- Ties the sterns of a catamaran's two hulls and carries the after end of her cargo basket.
- Datum: the boat's centre plane; y to either side, mm.
- Hull seats: centred at 825, two M10 bolts each, at 700 and 950.
- Two basket ribs rest on top at 320. Their guides are held by M6 screws at 275.5, 291.5, 348.5 and 364.5.
- Basket locks: M6 at 647 and 663. Mooring cleats: M6 at 847 and 897. All stand on the top centre line.
- The rubbing rails reach 1050 at the hulls' widest point and 1035 beside this beam; nothing may pass them.
- Loads: 1.4 kN down at each rib, and 0.95 kN passed from hull to hull as waves twist the boat.
- Salt water, sun and chafing ropes.
- Two a year.

Two beams a year are about 4 m of section, which no extrusion die of our own would pay for. I take a stock catamaran crossbeam in 6063-T6, 110 × 86 mm with 3 mm walls, saw it to 2050 mm, drill it in a jig and anodise it black. Its ends, at 1025, stay 10 mm inside the rails beside them.

Two webs run through the section, 12 mm apart. The M10 bolts pass between them, so tightening presses on webs and not on a hollow wall. Over that channel the crown is 9 mm thick, which gives each M6 screw one and a half diameters of thread without a nut inside.

The ribs bend the beam with 1.4 kN × 505 mm = 0.71 kN m, and the twist with 0.95 kN × 825 mm = 0.79 kN m. They peak at different places. Even added together at a bolt hole they give 54 MPa, against about 170 proof.

CAD program (CadQuery, mm):

```python
"""Rear beam."""

import cadquery as cq

HULL_Y = 825
BEAM_W, BEAM_H, BEAM_R, BEAM_L = 110, 86, 35, 2050
BEAM_WALL, BEAM_CHANNEL, BEAM_CROWN = 3, 12, 9   # the bolts pass between two webs, and the crown between them takes M6 threads
BEAM_BOLT_Y = 125                       # two M10 bolts at each seat, to either side of the hull's centre plane
CLEAT_Y = 872
CLEAT_SCREW = 25
RIB_Y = 320
RIB_T = 10
CHOCK_PLAY = 2.5
CHOCK_SCREWS = (21, 37)
LATCH_Y = {"rear": 564, "front": 378}   # where the barrel of each basket lock begins, on the rear and on the front beam; only the rear ones are drilled here
LATCH_SCREWS = (83, 99)
CLEAR = {3: 3.4, 4: 4.5, 5: 5.5, 6: 6.6, 8: 9, 10: 11, 12: 13.5}


def drills(ys, d, depth):
    return (
        cq.Workplane("XY", origin=(0, 0, BEAM_H / 2))
        .pushPoints([(0, y) for y in ys])
        .circle(d / 2)
        .extrude(-depth)
    )


BEAM_BOLTS = [s * HULL_Y + k * BEAM_BOLT_Y for s in (-1, 1) for k in (-1, 1)]
CHOCK_SEATS = [(s * (RIB_Y + k * (RIB_T / 2 + CHOCK_PLAY)), s * k) for s in (-1, 1) for k in (-1, 1)]      # y of a chock's face, and the way it runs from there
CHOCK_THREADS = [y + way * u for y, way in CHOCK_SEATS for u in CHOCK_SCREWS]
LATCH_THREADS = [s * (LATCH_Y["rear"] + u) for s in (-1, 1) for u in LATCH_SCREWS]
CLEAT_THREADS = [s * CLEAT_Y + k * CLEAT_SCREW for s in (-1, 1) for k in (-1, 1)]


def rounded_bar(width, height, radius):
    return cq.Workplane("XY").box(width, BEAM_L, height).edges("|Y").fillet(radius)


web = cq.Workplane("XY").box(BEAM_CHANNEL + 2 * BEAM_WALL, BEAM_L, BEAM_H)
cavities = rounded_bar(BEAM_W - 2 * BEAM_WALL, BEAM_H - 2 * BEAM_WALL, BEAM_R - BEAM_WALL).cut(web)

beam = (
    rounded_bar(BEAM_W, BEAM_H, BEAM_R)
    .cut(cavities)
    .cut(rounded_bar(BEAM_CHANNEL, BEAM_H - 2 * BEAM_CROWN, 1))
    .cut(drills(BEAM_BOLTS, CLEAR[10], BEAM_H))
    .cut(drills(CHOCK_THREADS + LATCH_THREADS + CLEAT_THREADS, 6, BEAM_CROWN + 1))
)

result = beam
```
